This link joins the shoulder and elbow of a palletizing robot, whose axes are parallel and 1,300 mm apart; 120 are needed a year. Measured along the axes from the shoulder reducer's output face, the elbow reducer's face lies at -25 mm, the turret's round cheek (radius 228) ends at -45 and the elbow plate begins at +135. The outputs are Ø300 with 16 M16 on Ø240, and Ø235 with 12 M16 on Ø190, each with a rim entering 8 mm and a Ø12 locating pin on its screw circle. The shoulder reducer's grease drains through the middle of its output to an M16x1.5 plug in this part, which must also seal the Ø204 O-ring round that drain. A pivot stub with a Ø50 spigot and six M10 on Ø120 mounts behind the elbow output. Turret buffers at radius 255 must stop the arm 52° back and 88.5° forward of upright; their faces stand 102.5° back and 117.5° forward. Forearm buffers at radius 185 need stops too, at 27° and 153° between the arms; their faces stand 3° and 167° above the forearm's line from elbow to wrist. The turret's buffers are centred at -77.5 mm, the forearm's at -81. The shoulder sees 8.3 kN m at rest and 21 kN m at peak. A 54 mm hose runs along the arm.

Stiffness over 1,300 mm decides this part, so it is a hollow box in ductile iron, which bends about 2.4 times less than aluminium in the same section. It is 150 mm deep and about 245 mm across at its narrowest, with 8.6 to 14 mm walls, thinnest where the flanks taper toward the far side. Even the full 21 kN m there gives only about 44 MPa.

Sand casting suits 120 a year. The core rests in a pocket at each hub, and the same pockets let the output screws in. Each reducer bolts to a 30 mm web.

Two lugs beside the shoulder meet the turret's buffers, and a curved 18 mm rib inside backs them from flank to flank. A ledge around the elbow stops the forearm. Bosses inside the far wall take the hose clamps' M10 screws.

The arm is longer than our mill's travel. The seats are therefore cast close and ground, with relief in the middle of each so that only the land round it needs grinding.

CAD program (CadQuery, mm):

```python
"""Lower arm: x runs from the shoulder's axis to the elbow's, y along the axes toward the elbow plate, and +z is the front. The shoulder reducer's output face lies at y = 215."""

import math
import cadquery as cq

PITCH = {3: 0.5, 4: 0.7, 5: 0.8, 6: 1, 8: 1.25, 10: 1.5, 12: 1.75, 16: 2}  # ISO 261 coarse
CLEAR = {3: 3.4, 4: 4.5, 5: 5.5, 6: 6.6, 8: 9, 10: 11, 12: 13.5, 16: 17.5}  # ISO 273 medium
LEAD_IN = 0.5  # chamfer at the mouth of every seat
DRAFT = 1.2


def polar(r, angle, about=(0, 0)):
    return about[0] + r * math.cos(math.radians(angle)), about[1] + r * math.sin(math.radians(angle))


def ring(d, count, start=0):
    return [polar(d / 2, start + 360 * k / count) for k in range(count)]


def side(y, at=(0, 0)):
    """The plane at y that faces -y; its axes are x and z."""
    return cq.Plane((at[0], y, at[1]), (1, 0, 0), (0, -1, 0))


def far(y, at=(0, 0)):
    """The plane at y that faces +y."""
    return cq.Plane((at[0], y, at[1]), (1, 0, 0), (0, 1, 0))


def bend(before, corner, after):
    """The start, middle and end of the arc that rounds a corner (u, v, radius)."""
    p, r = cq.Vector(corner[0], corner[1]), corner[2]
    a = (cq.Vector(before[0], before[1]) - p).normalized()
    b = (cq.Vector(after[0], after[1]) - p).normalized()
    half = a.getAngle(b) / 2
    reach = r / math.tan(half)
    middle = p + (a + b).normalized() * (r / math.sin(half) - r)
    return [(v.x, v.y) for v in (p + a * reach, middle, p + b * reach)]


def trace(path, points):
    """Draws on from the first point to the last, round the corners that have a radius."""
    for before, point, after in zip(points, points[1:], points[2:]):
        if len(point) == 3:
            start, middle, end = bend(before, point, after)
            path = path.lineTo(*start).threePointArc(middle, end)
        else:
            path = path.lineTo(*point)
    return path.lineTo(*points[-1])


def outline(plane, points):
    """A closed wire through points (u, v), or (u, v, radius) where the corner is round."""
    return trace(cq.Workplane(plane).moveTo(*points[0]), points + points[:1]).close()


def shrunk(points, d):
    """The points of an outline whose sides have all moved inward by d."""
    after = points[1:] + points[:1]
    turn = math.copysign(1, sum(p[0] * q[1] - q[0] * p[1] for p, q in zip(points, after)))
    moved = []
    for last, point, following in zip(points[-1:] + points[:-1], points, after):
        p = cq.Vector(point[0], point[1])
        a = (p - cq.Vector(last[0], last[1])).normalized()
        b = (cq.Vector(following[0], following[1]) - p).normalized()
        bulge = turn * a.cross(b).z
        corner = p + (b - a) * (d / bulge)
        moved.append((corner.x, corner.y, *[r - math.copysign(d, bulge) for r in point[2:]]))
    return moved


def lean(height, taper):
    """How far a drafted wall moves inward over its height."""
    return abs(height) * math.tan(math.radians(taper))


def loft(root, tip):
    return cq.Workplane(obj=cq.Solid.makeLoft([root, tip]))


def drafted(y0, y1, points, taper):
    """A block from y0 to y1 that narrows toward y1."""
    tip = shrunk(points, lean(y1 - y0, taper))
    return loft(outline(side(y0), points).val(), outline(side(y1), tip).val())


def spin(points, on):
    """Revolves the half section (r, z) about the normal of a plane."""
    return outline(cq.Plane(on.origin, on.xDir, on.yDir * -1), points).revolve(360, (0, 0, 0), (0, 1, 0))


def tube(outside, inside, z0, z1):
    return [(inside / 2, z0), (outside / 2, z0), (outside / 2, z1), (inside / 2, z1)]


def seat(face, d, depth):
    """A bore into a face, with its lead-in."""
    return spin([(0, 0), (d / 2 + LEAD_IN, 0), (d / 2, -LEAD_IN), (d / 2, -depth), (0, -depth)], face)


def rods(face, spots, d, depth):
    """Cylinders that reach from a face into the metal."""
    return cq.Workplane(face).pushPoints(spots).circle(d / 2).extrude(-depth)


def tapped(face, spots, d, depth):
    core = round(d - PITCH[d] + 0.001, 1)
    return rods(face, spots, d, depth).union(rods(face, spots, core, depth + 3 * PITCH[d]))


LOWER_ARM = 1300

# Two-stage cycloidal reducers.
# gap: from the motor's flange to the case's; face: the output; out_screws: count, thread, length; web: of the link that they hold
PILOT = 8
MAIN_REDUCER = dict(gap=160, body_d=350, carrier_d=300, face=105, out_circle=240, out_screws=(16, 16, 60), web=30, dowel=12)
ELBOW_REDUCER = dict(gap=230, body_d=270, carrier_d=235, face=85, out_circle=190, out_screws=(12, 16, 55), web=30, dowel=12)

PLUG_D = 16  # grease and drain plugs, DIN 908 M16x1.5
CLAMP_SPAN = 120
CLAMP_SCREW = (10, 130)
BUFFER = (36, 20, 10, 16)  # diameter, height, thread and length of its stud

CHEEK_R = 228
CHEEK_NEAR = -50
CHEEK_FAR = 170
LEDGE_R = 280
LEDGE_Y = 105
BUFFER_R = 255
ARM_NEAR, ARM_PARTING, ARM_FAR, ARM_WALL = 195, 219, 345, 10
ARM_FLANKS = {1: [(560, 124, 1500), (1090, 116, 500)], -1: [(560, 144, 1500), (1090, 126, 500)]}  # front and rear: x, half width, radius of the hollow
ARM_HEAD_R, ARM_RING_R, ARM_RING_Y = 162, 165, 156
ARM_PANEL = [(190, 78), (540, 8, 700), (1160, 22), (1160, -42), (600, -52, 700), (185, -118)]  # the shallow recess in the near face
PANEL_DEEP, ELBOW_MOTOR_Y = 4, -125
SHOULDER_WEB = far(CHEEK_NEAR + MAIN_REDUCER["gap"] + MAIN_REDUCER["face"] + MAIN_REDUCER["web"])
ELBOW_WEB = far(ELBOW_MOTOR_Y + ELBOW_REDUCER["gap"] + ELBOW_REDUCER["face"] + ELBOW_REDUCER["web"], (LOWER_ARM, 0))
# the last is the relief: only the land round it is ground, as the arm is too long for the mill
ARM_HUBS = [(SHOULDER_WEB, MAIN_REDUCER, 97), (ELBOW_WEB, ELBOW_REDUCER, 78)]
STUB_PILOT = (50, 8)
STOP_LUGS = [(29, 6), (-50.5, -28)]  # angle of the face that meets a buffer, and of the lug's tail
STOP_RIB, STOP_RIB_TOP = 18, 265  # a curved rib inside the arm backs both lugs from flank to flank
ELBOW_LEDGE = (150, 220, 204)
ELBOW_BUFFER_Y = 134
LEDGE_WALL, LEDGE_END = 14, 10  # it is hollow between its ends, which are this many degrees thick
ARM_CLAMPS = [cq.Plane((x, ARM_FAR, 15), (0, 0, 1), (0, 1, 0)) for x in (450, 985)]
CLAMP_SPOTS = [(-CLAMP_SPAN / 2, 0), (CLAMP_SPAN / 2, 0)]


def mouth(web, reducer):
    """Where a carrier enters its seat."""
    return side(web.origin.y - reducer["web"] - PILOT, (web.origin.x, 0))


def tangent(centre, r, point, way):
    """Where a line from the point touches the circle."""
    toward = math.atan2(point[1] - centre[1], point[0] - centre[0])
    return polar(r, math.degrees(toward + way * math.acos(r / math.dist(centre, point[:2]))), centre)


def arm_outline(y):
    """Two hubs joined by hollow flanks that leave them on a tangent."""
    flanks = []
    for sign, flank in ARM_FLANKS.items():
        points = [tangent((0, 0), CHEEK_R, flank[0], 1), *flank, tangent((LOWER_ARM, 0), ARM_HEAD_R, flank[1], -1)]
        flanks.append([(p[0], sign * p[1], *p[2:]) for p in points])
    front, rear = flanks
    path = trace(cq.Workplane(side(y)).moveTo(*rear[0]), rear)
    path = path.threePointArc((LOWER_ARM + ARM_HEAD_R, 0), front[-1])
    return trace(path, front[::-1]).threePointArc((-CHEEK_R, 0), rear[0]).close()


def arm_half(y, taper):
    """The arm from its parting plane to y."""
    tip = arm_outline(y).val().offset2D(-lean(y - ARM_PARTING, taper), "intersection")[0]
    return loft(arm_outline(ARM_PARTING).val(), tip)


def ledge_outline(y, inset=0):
    """A sector round the elbow, hollow toward the arm's head."""
    start, end, r = ELBOW_LEDGE
    middle = (start + end) / 2
    outer, inner, hollow = r - inset, ARM_RING_R - 3 + inset, r - LEDGE_WALL + inset

    def corner(radius, angle, way):
        return polar(radius, angle + way * math.degrees(math.asin(inset / radius)))

    return (
        cq.Workplane(side(y, (LOWER_ARM, 0)))
        .moveTo(*corner(outer, start, 1))
        .threePointArc(polar(outer, middle), corner(outer, end, -1))
        .lineTo(*corner(inner, end, -1))
        .threePointArc(polar(inner, end - LEDGE_END / 2), corner(inner, end - LEDGE_END, 1))
        .lineTo(*corner(hollow, end - LEDGE_END, 1))
        .threePointArc(polar(hollow, middle), corner(hollow, start + LEDGE_END, -1))
        .lineTo(*corner(inner, start + LEDGE_END, -1))
        .threePointArc(polar(inner, start + LEDGE_END / 2), corner(inner, start, 1))
        .close()
    )


def lower_arm_skin():
    arm = arm_half(ARM_FAR, DRAFT).faces(">Y").edges().fillet(20)
    arm = arm.union(arm_half(ARM_NEAR, 3).faces("<Y").edges().fillet(12))
    arm = arm.cut(drafted(ARM_NEAR, ARM_NEAR + PANEL_DEEP, ARM_PANEL, 20))
    arm = arm.union(spin([(0, CHEEK_FAR + 4), (CHEEK_R - 3, CHEEK_FAR + 4), (CHEEK_R - 2, ARM_PARTING - 2), (0, ARM_PARTING - 2)], far(0)))
    ledge_end = ELBOW_BUFFER_Y - BUFFER[0] / 2
    ledge_tip = ledge_outline(ledge_end, lean(ARM_PARTING - ledge_end, DRAFT))
    arm = arm.union(loft(ledge_outline(ARM_PARTING).val(), ledge_tip.val()))
    arm = arm.union(spin([(0, ARM_RING_Y), (ARM_RING_R - 0.4, ARM_RING_Y), (ARM_RING_R + 0.7, ARM_PARTING), (ARM_HEAD_R - 8, ARM_PARTING + 22), (0, ARM_PARTING + 22)], far(0, (LOWER_ARM, 0))))
    for face, tail in STOP_LUGS:
        lug = [polar(CHEEK_R + 5, face), polar(LEDGE_R + 4, face) + (6,), polar(LEDGE_R + 2, face + math.copysign(5, tail - face)) + (10,), polar(CHEEK_R + 12, tail) + (4,), polar(CHEEK_R + 5, (face + tail) / 2)]
        arm = arm.union(drafted(ARM_PARTING, LEDGE_Y + 12, lug, DRAFT))
    for web, reducer, relief in ARM_HUBS:
        body_r = reducer["body_d"] / 2
        arm = arm.cut(spin([(0, 0), (body_r + 5, 0, 3), (body_r + 7, 40), (0, 40)], mouth(web, reducer)))
        arm = arm.cut(spin([(0, -PILOT - 2.5), (relief - 0.5, -PILOT - 2.5), (relief, 1), (0, 1)], mouth(web, reducer)))
    return arm


def lower_arm_room():
    """The hollow, open through a pocket in the far side of each hub"""
    floor = ARM_NEAR + PANEL_DEEP + ARM_WALL
    room = arm_outline(floor).offset2D(-(ARM_WALL + 1)).extrude(floor - ARM_FAR + ARM_WALL)
    room = room.faces(">Y").edges().fillet(9)
    room = room.cut(rods(SHOULDER_WEB, [(0, 0)], 2 * 192, 60))
    room = room.cut(rods(ELBOW_WEB, [(0, 0)], 2 * ARM_HEAD_R + 10, 60))
    room = room.cut(spin(tube(2 * BUFFER_R + STOP_RIB, 2 * BUFFER_R - STOP_RIB, ARM_NEAR, STOP_RIB_TOP), far(0)))
    for face in ARM_CLAMPS:
        room = room.cut(rods(face, CLAMP_SPOTS, 32, 36))
    top = side(ARM_FAR + 5)
    pocket = cq.Workplane(top).circle(182).extrude(ARM_WALL + 20)
    pocket = pocket.union(outline(top, [polar(182, 66), (270, 80, 45), (270, -80, 45), polar(182, -66)]).extrude(ARM_WALL + 20))
    return room.union(pocket).union(cq.Workplane(top).center(LOWER_ARM, 0).circle(136).extrude(ARM_WALL + 20))


arm = lower_arm_skin().cut(lower_arm_room())
for web, reducer, relief in ARM_HUBS:
    arm = arm.cut(seat(mouth(web, reducer), reducer["carrier_d"], PILOT))
arm = arm.cut(seat(ELBOW_WEB, STUB_PILOT[0], STUB_PILOT[1] + 1))

# the screws' holes, seen from their heads, and the dowel's
for web, reducer, relief in ARM_HUBS:
    count, thread, length = reducer["out_screws"]
    arm = arm.cut(rods(web, ring(reducer["out_circle"], count, 180 / count), CLEAR[thread], reducer["web"] + 2))
    output = side(web.origin.y - reducer["web"], (web.origin.x, 0))
    arm = arm.cut(rods(output, [(-reducer["out_circle"] / 2, 0)], reducer["dowel"], 1.25 * reducer["dowel"]))
arm = arm.cut(rods(SHOULDER_WEB, [(0, 0)], PLUG_D, MAIN_REDUCER["web"] + 2))
arm = arm.cut(tapped(ELBOW_WEB, ring(120, 6), 10, 20))
for face in ARM_CLAMPS:
    arm = arm.cut(tapped(face, CLAMP_SPOTS, CLAMP_SCREW[0], 24))

result = arm
```
